Two spring levers on a lawn mower set its cutting height. Each carries a pin that drops into one of five notches in a plastic sector and so holds up that end of the machine. Design the pin. Heights are from the lever's inner face.

- The lever is a hard steel strip, 1.4 mm thick, with a 5.1 mm hole for the pin.
- The sector's face lies 1 mm from the lever, which must not rub on it. The lever presses toward the sector all the time.
- Each notch is a slot, about 8.6 × 9.6 mm at its mouth and slightly narrower inside, in a round boss, 13.3 mm across at its face.
- Side load in the notch: up to 285 N.
- The user pulls the lever out by hand, so the pin should engage by no more than 5 mm.
- Behind the lever, a wheel leaves at least 10 mm of room.
- Outdoors, wet. It must never come loose.
- 200,000 a year.

The pin has three diameters, each set by a neighbour. An 8 mm nose fills the notch's width with a little play and reaches 4.5 mm into it. A 12 mm shoulder, 1 mm thick, is wider than the slot is long, so it seats on the boss and keeps the lever off the sector. A 5 mm tail passes through the lever and is riveted over to a head of 7.5 × 1.5 mm, well inside the room before the wheel.

Shear in the tail is 285 N / 19.6 mm² = 15 MPa. The shoulder, bearing on the lever, takes the tilt.

Cold heading suits this stepped round shape at 200,000 a year, and soft C10C steel lets the tail be riveted. Zinc plating keeps off rust. A 0.5 mm chamfer helps the nose find its notch.

CAD program (CadQuery, mm):

```python
"""Latch pin. Its tail is riveted over behind the lever."""

import cadquery as cq

LEVER_T = 1.4
LATCH_D = 8
LATCH_TAIL = 5
LATCH_L = 4.5
LATCH_HEAD = (7.5, 1.5)
LATCH_COLLAR, LATCH_LIFT = 12, 1  # the pin's shoulder, which seats on the sector and holds the lever clear of it

pin = (
    cq.Workplane("XY")
    .circle(LATCH_D / 2)
    .extrude(LATCH_LIFT + LATCH_L)
    .faces(">Z")
    .edges()
    .chamfer(0.5)
)
collar = cq.Workplane("XY").circle(LATCH_COLLAR / 2).extrude(LATCH_LIFT)
tail = cq.Workplane("XY").circle(LATCH_TAIL / 2).extrude(-LEVER_T)
head = cq.Workplane("XY").workplane(offset=-LEVER_T).circle(LATCH_HEAD[0] / 2).extrude(-LATCH_HEAD[1])

result = pin.union(collar).union(tail).union(head)
```
